- Carries cooling water round the rim of a transformer's secondary turn, a copper plate 8 mm thick.
- Datum: the plate's centre. The rim is 112 mm high, and its rear edge is 68 mm behind the centre with corners of 20 mm radius. The top edge runs forward to 115 mm, the lower edge to 210 mm.
- Both ends face forward and take push-in unions for 8 mm tube. A union covers the last 16 mm and must clear the plate.
- Water: 3.5 l/min at 3 bar.
- Heat must pass from plate to water along the rim, and the joint must last the transformer's life.
- Quantity: 24 a year.

Copper tube, 8 mm outside with a 1 mm wall, fits both neighbours: it is as wide as the plate is thick, and it pushes straight into the unions. It is brazed along the rim, so heat passes through metal all the way.

In the 6 mm bore 3.5 l/min runs at 58,300 / 28.3 = 2.1 m/s, fast enough to be turbulent.

The shape is a flat U with its legs 120 mm apart on the centreline, which lays the tube on the 112 mm rim. The bends have a 24 mm centreline radius. That follows the plate's 20 mm corners and, at three diameters, bends without a special tool. Both legs end 229 mm in front of the centre, 19 mm beyond the lower edge, so a union covering 16 mm still clears the plate by 3. Equal legs let the loop be fitted either way up.

The part in CadQuery (millimetres):

```python
"""Cooling loop. Brazed round the rim of a secondary turn."""

import cadquery as cq

BACK = (0, 1, 0)
COIL = (50, 136, 112)
TURN_R = 20
LOOP_TUBE = (8, 1)
LOOP_END = -229

d, wall = LOOP_TUBE
rear, top = (COIL[1] + d) / 2, (COIL[2] + d) / 2
bend = TURN_R + d / 2

way = (
    cq.Workplane("YZ")
    .moveTo(LOOP_END, top)
    .lineTo(rear - bend, top)
    .tangentArcPoint((rear, top - bend), relative=False)
    .lineTo(rear, bend - top)
    .tangentArcPoint((rear - bend, -top), relative=False)
    .lineTo(LOOP_END, -top)
)

loop = (
    cq.Workplane(cq.Plane(origin=(0, LOOP_END, top), xDir=(1, 0, 0), normal=BACK))
    .circle(d / 2)
    .circle(d / 2 - wall)
    .sweep(way)
)

result = loop
```
